Two upright plucking rollers turn side by side in a leaf remover. This piece holds their lower ends, bolted from below against a flat end plate.

Lengths are from the fixed roller's axis, along the line of the axes.

- The end plate has an opening from −125 to +114, 78 mm wide, through which the rollers go in. This piece must cover it.
- Each shaft ends in a bearing in a steel block 60 × 60 × 15 mm, corners R12. The blocks need 1 mm of float endways. The fixed shaft ends 22 mm below the plate.
- The other roller rests at −75.5. It must slide 10.5 mm away and 1 mm closer.
- A spring, 15 mm across and 61.5 mm long as fitted, pushes that block with 204 to 346 N. An M8 × 20 screw behind it sets the force.
- Four M8 bolts: −145 and +131, 26 mm to either side.
- At +75 pulp must be hosed out through an opening of 40 mm or more, its cover on two M6 screws 68 mm apart on the line.

It rides at the machine's nose, so keep it light. 20 a year.

Everything here sits in pockets open toward the end plate, so one bar can be milled almost wholly from one side. I take aluminium 6061-T6 flat bar, 357 × 80 × 20 mm, a third of the weight of steel. It covers the plate's opening with 1 mm to spare on either side.

The pockets are 16 mm deep, which gives the 15 mm blocks their float. The fixed one is 60.5 mm square. The sliding one is 71.5 mm long, for the block, its 10.5 mm of opening and 1 mm of wear. Their corners are R10, tighter than the blocks' R12, so the blocks seat on their flats. Holes of 45 mm through the floor free the shaft ends.

A 16 mm wide channel guides the spring, and a 10 mm end wall holds the M8 thread behind it. The wash opening is 50 mm, with its cover's threads beside it. All pockets are cut in one set-up, so the rollers stay parallel to each other; a second breaks the outer edges, and a third drills and taps the end wall.

CAD program (CadQuery, mm):

```python
"""Lower housing. Pulp is hosed out of the suction chamber through its port."""

import cadquery as cq

CLEAR = {3: 3.4, 4: 4.5, 6: 6.6, 8: 9, 10: 11, 12: 13.5, 16: 17.5}  # ISO 273 clearance holes
LEAD_IN = 0.8
EDGE_BREAK = 0.3  # milled round the outer face and round the two bearing holes in it
BEARING_W = 15
BEARING_LIP = 45

GEAR_MODULE = 3
GEAR_TEETH = 25
PLUCK_D, NIP_SQUEEZE, NIP_OPEN, NIP_WEAR = 76, 0.5, 10.5, 1
NIP_SPRING_D = 15
NIP_WALL = 10
PLUCK_X = [-514 + x for x in (NIP_SQUEEZE - PLUCK_D, 0, GEAR_MODULE * GEAR_TEETH)]
FLOAT = 0.5
HOUSING_T = 20
HOUSING_W = 80
HOUSING_X = (-190, 167)
HOUSING_BOLTS = [(x, y) for x in (-145, 131) for y in (-26, 26)]
WASH_D = 50
WASH_PCD = 68
SLIDER = 60
SLIDER_R = 12
SLIDER_PLAY = 0.5


def pocket(x, length, width, corner):
    """A pocket that begins on z = 0 and goes up, with its upright edges rounded."""
    return (
        cq.Workplane("XY", origin=(x, 0, 0))
        .rect(length, width)
        .extrude(POCKET_DEEP)
        .edges("|Z")
        .fillet(corner)
    )


def mouth(x, w, h, radius, size):
    """The lead-in of a pocket w by h that begins on z = 0 and goes up."""
    sketch = cq.Sketch().rect(w + 2 * size, h + 2 * size).vertices().fillet(radius + size).reset()
    return cq.Workplane("XY", origin=(x, 0, 0)).placeSketch(sketch).extrude(size, taper=45)


GROOVED_AT, MOTOR_AT, POCKET_DEEP = PLUCK_X[0] - PLUCK_X[1], PLUCK_X[2] - PLUCK_X[1], BEARING_W + 2 * FLOAT
NIP_Z = POCKET_DEEP / 2
SLIDER_POCKETS = [(0, SLIDER + SLIDER_PLAY, SLIDER + SLIDER_PLAY, SLIDER_R - 2),  # middle, length, width and corner
                  (GROOVED_AT + (NIP_WEAR - NIP_OPEN) / 2, SLIDER + NIP_WEAR + NIP_OPEN, SLIDER + SLIDER_PLAY, SLIDER_R - 2)]
SPRING_POCKET = (HOUSING_X[0] + NIP_WALL + 38, 76, NIP_SPRING_D + 1, 5)
POCKET_MIDDLES = [(x, 0) for x, *_ in SLIDER_POCKETS]

# Drawn upside down: z = 0 lies on the end plate and z points down from it; x is measured from the fixed roller's axis.
# The bearing blocks lie in its pockets.
housing = (
    cq.Workplane("XY")
    .moveTo(sum(HOUSING_X) / 2, 0)
    .rect(HOUSING_X[1] - HOUSING_X[0], HOUSING_W)
    .pushPoints(POCKET_MIDDLES)
    .circle(BEARING_LIP / 2)
    .extrude(HOUSING_T)
    .faces(">Z")
    .edges()
    .chamfer(EDGE_BREAK)
)

# bolt holes, then the wash port and its screws
housing = (
    housing.faces(">Z")
    .workplane(origin=(0, 0, 0))
    .pushPoints(HOUSING_BOLTS)
    .hole(CLEAR[8])
    .faces(">Z")
    .workplane(origin=(MOTOR_AT, 0, 0))
    .hole(WASH_D)
    .polarArray(WASH_PCD / 2, 0, 360, 2)
    .hole(6)
)

for size in [*SLIDER_POCKETS, SPRING_POCKET]:
    housing = housing.cut(pocket(*size))
for size in SLIDER_POCKETS:
    housing = housing.cut(mouth(*size, LEAD_IN))

result = housing.cut(
    cq.Workplane("YZ", origin=(HOUSING_X[0], 0, NIP_Z)).circle(8 / 2).extrude(NIP_WALL + 1)
)
```
